This part is the fork of one universal joint and the male half of the sliding spline behind it, in a truck's cardan shaft. Sizes are from the cross's centre, with the ears on X and the shaft along +Z.
- Two 57.05 mm cups on X, backs at 76 mm, each behind a 2 mm circlip in a 60 mm groove; the cross (141 mm over its journals) tilts in first.
- Sleeve: 72.5 mm bore, 80 mm across its spaces, module 2.5, 30 pitches, 25 degrees, one space uncut at +Y. Its full teeth lie from z = 124 to 253 closed and 214 to 343 drawn out. Its end must stop at 121.
- Beyond the sleeve's teeth, an 82 mm hollow ends at z = 314 when closed.
- Guard tube: 99.5 mm bore, pressed on from z = 94 to 122. Grease arrives through it at +Y, z = 112, and must reach the teeth.
- 16 kNm peak; 137 kN on each cup, 58.4 mm out.
- It must slide under 6 kNm.
- 50,000 a year.

Fork and stem are one 42CrMo4 forging, so no seam is needed near the coated spline. It is forged flat, parted through the ears, and quenched and tempered to 32 HRC before machining.

The stem ends at z = 311, 3 mm short of the hollow's floor, with full teeth from 159 to 306. That keeps 92 mm engaged at full stroke. Behind them a 68.3 mm neck lets the hob run out. It is the stem's weakest section: with the 20 mm grease bore, 16 kNm shears it at 257 MPa.

The teeth are ground at the tips to 79.92 mm, which centres the stem. Their flanks get 0.13 mm of nylon, to lower the sliding force. One tooth is removed at +Y.

A shoulder at 121 mm stops the sleeve. The guard's seat is 99.59 mm, so 0.09 mm tight. A 5 mm hole through it leads grease into the bore and on to the tip.

The part in CadQuery (millimetres):

```python
"""Yoke shaft."""

from math import acos, cos, degrees, pi, radians, sin, tan
import cadquery as cq

CLOSED = 625
CUP_D = 57
SPAN = 152
CUP_BACK = SPAN / 2
CLIP_T, CLIP_GROOVE_D, CLIP_GROOVE_W = 2, 60, 2.15  # DIN 472, 57 x 2
CLIP_BACK = CUP_BACK + CLIP_T  # it bears on the outer wall of its groove
EAR_OUT, EAR_R, BORE_CHAMFER = 83, 42, 1
EAR_KNEE, EAR_RELIEF, EAR_BLEND = (50, -2), (67, -25), 16  # x, z on an ear's inner face: it backs the needles, and opens at the tip so that the cross can be tilted in
SHAFT_FORK = dict(half=78, back=107, throat=62, slope=17, high=47, hub=104)
FORK_GAP, FORK_THROAT_R, FORK_WAIST, FORK_DRAFT, FORK_BOSS_R, FORK_WIDEST = 45, 38, 39, 4, 37, 8
GUARD_D = 104
GUARD_START = 94
SEAT_D, SEAT_TIGHT, SEAT_END, RUNOUT_END, SPLINE_START, STEM_END = 99.5, 0.09, 121, 149, 159, 311
STEM_BORE, BORE_TIP, FEED_D = 20, 104, 5  # grease way from the nipple to the stem's tip
MODULE, SPLINES, PRESSURE_ANGLE, KEY_W = 2.5, 30, 25, 8  # involute spline with the hob's flank angle; one tooth is left out to key the phase
NYLON, PLAY = 0.13, 0.06  # the coat on the stem's flanks, and the backlash that is left over it
BACKLASH = round(PLAY + 2 * NYLON / cos(radians(PRESSURE_ANGLE)), 2)
PITCH_D = MODULE * SPLINES
SLEEVE_MAJOR_D = PITCH_D + 2 * MODULE
SLEEVE_GAP = pi * MODULE / 2
STEM_D, STEM_ROOT_D = SLEEVE_MAJOR_D - 0.08, PITCH_D - 2.5 * MODULE  # the ground tips centre the stem in the sleeve
NIPPLE_AT = 112


def turned(*corners):
    """A body of revolution about Z, from its corners (radius, z), or (radius, z, fillet)."""
    section = cq.Wire.makePolygon([cq.Vector(c[0], 0, c[1]) for c in corners], close=True)
    for r, z, radius in (c for c in corners if len(c) == 3):
        corner = min(section.Vertices(), key=lambda v: abs(v.X - r) + abs(v.Z - z))
        section = section.fillet2D(radius, [corner])
    return cq.Workplane("XZ").add(section).toPending().revolve(360, (0, 0, 0), (0, 1, 0))


def bored(forging):
    """Faces both ears and gives each its cup seat, chamfer and circlip groove."""
    r, groove, inner = CUP_D / 2, CLIP_GROOVE_D / 2, CLIP_BACK - CLIP_GROOVE_W
    half = [(r, inner), (groove, inner), (groove, CLIP_BACK), (r, CLIP_BACK), (r, EAR_OUT - BORE_CHAMFER), (r + BORE_CHAMFER + 1, EAR_OUT + 1), (0, EAR_OUT + 1)]
    cups = turned(*[(x, -z) for x, z in half[::-1]], *half).rotate((0, 0, 0), (0, 1, 0), 90)
    return forging.intersect(cq.Workplane("XY").box(2 * EAR_OUT, CLOSED, CLOSED)).cut(cups)


def meeting_edges(body, first, second):
    """The edges of a body that lie on the skins of both bodies it was made from."""
    skins = [first.shells().val(), second.shells().val()]

    def on_both(edge):
        middle = cq.Vertex.makeVertex(*edge.positionAt(0.5).toTuple())
        return all(skin.distance(middle) < 0.01 for skin in skins)

    return body.edges().filter(on_both)


def fork(half, back, throat, slope, high, hub):
    """An inner fork as forged, parted on XZ: a drafted bow with round ears, a boss on each ear, and the hub."""
    levels = [(y, abs(y) * tan(radians(FORK_DRAFT))) for y in (-60, 0, 60)]
    ellipses = [
        cq.Workplane("XZ", origin=(0, y, -FORK_WIDEST)).ellipse(half - draft, back + FORK_WIDEST - draft).val()
        for y, draft in levels
    ]
    tip, middle = radians(10), radians(-40)
    side_view = (
        cq.Workplane("YZ", origin=(-half - 5, 0, 0))
        .moveTo(0, -EAR_R)
        .threePointArc((EAR_R * cos(middle), EAR_R * sin(middle)), (EAR_R * cos(tip), EAR_R * sin(tip)))
        .spline(
            [(FORK_WAIST, 30), (high - 2, back - 37), (high, back + 5)],
            tangents=[(-sin(tip), cos(tip)), (0, 1)],
            includeCurrent=True,
        )
        .lineTo(0, back + 5)
        .mirrorY()
        .extrude(2 * (half + 5))
    )
    bow = cq.Workplane(obj=cq.Solid.makeLoft(ellipses, True)).intersect(side_view)
    bow = bow.edges().filter(
        lambda e: abs(e.positionAt(0.5).y) > FORK_WAIST - 6 and e.positionAt(0.5).z > 1
    ).fillet(4)

    boss = turned((0, back - 66), (hub / 2, back - 66, 20), (hub / 2, back + 30), (0, back + 30))
    boss = boss.rotate((0, 0, 0), (0, 0, 1), 90)
    body = meeting_edges(bow.union(boss), bow, boss).fillet(10)

    sections = []
    for y, draft in levels:
        floor = throat + abs(y) * tan(radians(slope))
        side = [(x + draft, z) for x, z in ((EAR_RELIEF[0], -60), EAR_RELIEF, EAR_KNEE, (FORK_GAP + draft, floor))]
        points = side + [(-x, z) for x, z in side[::-1]]
        section = cq.Wire.makePolygon([cq.Vector(x, y, z) for x, z in points], close=True)
        section = section.fillet2D(FORK_THROAT_R + 2 * draft, [v for v in section.Vertices() if v.Z > 1])
        section = section.fillet2D(EAR_BLEND, [v for v in section.Vertices() if -EAR_R < v.Z < 1])
        sections.append(section)
    gap = cq.Workplane(obj=cq.Solid.makeLoft(sections, True))
    body = meeting_edges(body.cut(gap), body, gap).fillet(3)

    ellipses = [
        cq.Workplane("YZ", origin=(x, 0, flow)).ellipse(FORK_BOSS_R + flare, FORK_BOSS_R + flare + flow + 0.1).val()
        for x, flow, flare in ((65, 6, 1.5), (72, 2.5, 3), (78, 0.8, 2.5), (EAR_OUT + 5, 0, 0))  # it flares into the ear, and flows out toward the root
    ]
    stock = (  # drafted stock on the ear's face
        cq.Workplane("XY", origin=(0, 0, -60))
        .polyline([(0, -50), (EAR_OUT + 0.3, -50), (EAR_OUT + 3.8, 0), (EAR_OUT + 0.3, 50), (0, 50)])
        .close()
        .extrude(120)
    )
    relief = cq.Workplane("XY", origin=(0, 0, -CLOSED)).box(
        2 * EAR_RELIEF[0] + 8, CLOSED, CLOSED, centered=(True, True, False)
    )
    ear_boss = cq.Workplane(obj=cq.Solid.makeLoft(ellipses)).intersect(stock).cut(relief)  # it keeps out of the tip's relief
    return body.union(ear_boss).union(ear_boss.rotate((0, 0, 0), (0, 0, 1), 180))


def spline_flank(minor, major, thick):
    """Points (radius, angle from the tooth's middle) up an involute flank, for a tooth that thick on the pitch circle."""
    base = PITCH_D / 2 * cos(radians(PRESSURE_ANGLE))
    involute = lambda r: tan(acos(base / r)) - acos(base / r)
    return [(r, degrees(thick / PITCH_D + involute(PITCH_D / 2) - involute(r))) for r in (minor / 2, (minor + major) / 4, major / 2)]


def spline_section(plane, minor, major, thick):
    flank = spline_flank(minor, major, thick)
    at = lambda r, angle: (r * cos(radians(angle)), r * sin(radians(angle)))
    pitch = 360 / SPLINES
    section = plane.moveTo(*at(minor / 2, pitch / 2 - flank[0][1]))
    for mid in (pitch * (k + 0.5) for k in range(SPLINES)):
        up, down = [at(r, mid - a) for r, a in flank], [at(r, mid + a) for r, a in flank[::-1]]
        section = (
            section.threePointArc(up[1], up[2])
            .threePointArc(at(major / 2, mid), down[0])
            .threePointArc(down[1], down[2])
            .threePointArc(at(minor / 2, mid + pitch / 2), at(minor / 2, mid + pitch - flank[0][1]))
        )
    return section.close()


SEAT_R, RUNOUT_R = (SEAT_D + SEAT_TIGHT) / 2, STEM_ROOT_D / 2 - 0.2
STEM_OUTLINE = [(SEAT_R, GUARD_START), (SEAT_R, SEAT_END - 2), (SEAT_R - 0.8, SEAT_END), (RUNOUT_R, SEAT_END, 6), (RUNOUT_R, RUNOUT_END),
                (STEM_D / 2, SPLINE_START), (STEM_D / 2, STEM_END - 5), (RUNOUT_R - 0.5, STEM_END)]

teeth = spline_section(
    cq.Workplane("XY", origin=(0, 0, SEAT_END + 10)), STEM_ROOT_D, STEM_D + 1, SLEEVE_GAP - BACKLASH
).extrude(STEM_END)
gaps = cq.Workplane("XY", origin=(0, 0, SEAT_END + 10)).circle(STEM_D).extrude(STEM_END).cut(teeth)
key = cq.Workplane("XY", origin=(0, STEM_ROOT_D / 2, RUNOUT_END)).box(  # the tooth that is left out
    KEY_W, KEY_W, STEM_END, centered=(True, False, False)
)
stem = turned((0, GUARD_START), *STEM_OUTLINE, (0, STEM_END)).cut(gaps).cut(key)

beyond = cq.Workplane("XY", origin=(0, 0, GUARD_START)).box(CLOSED, CLOSED, CLOSED, centered=(True, True, False))
feed = cq.Workplane("XZ", origin=(0, 0, NIPPLE_AT)).circle(FEED_D / 2).extrude(-GUARD_D)
bore = turned((0, BORE_TIP), (STEM_BORE / 2, BORE_TIP + STEM_BORE / 2 / tan(radians(70))), (STEM_BORE / 2, STEM_END), (0, STEM_END))
shaft = bored(fork(**SHAFT_FORK)).cut(beyond).union(stem).cut(feed).cut(bore)

result = shaft
```
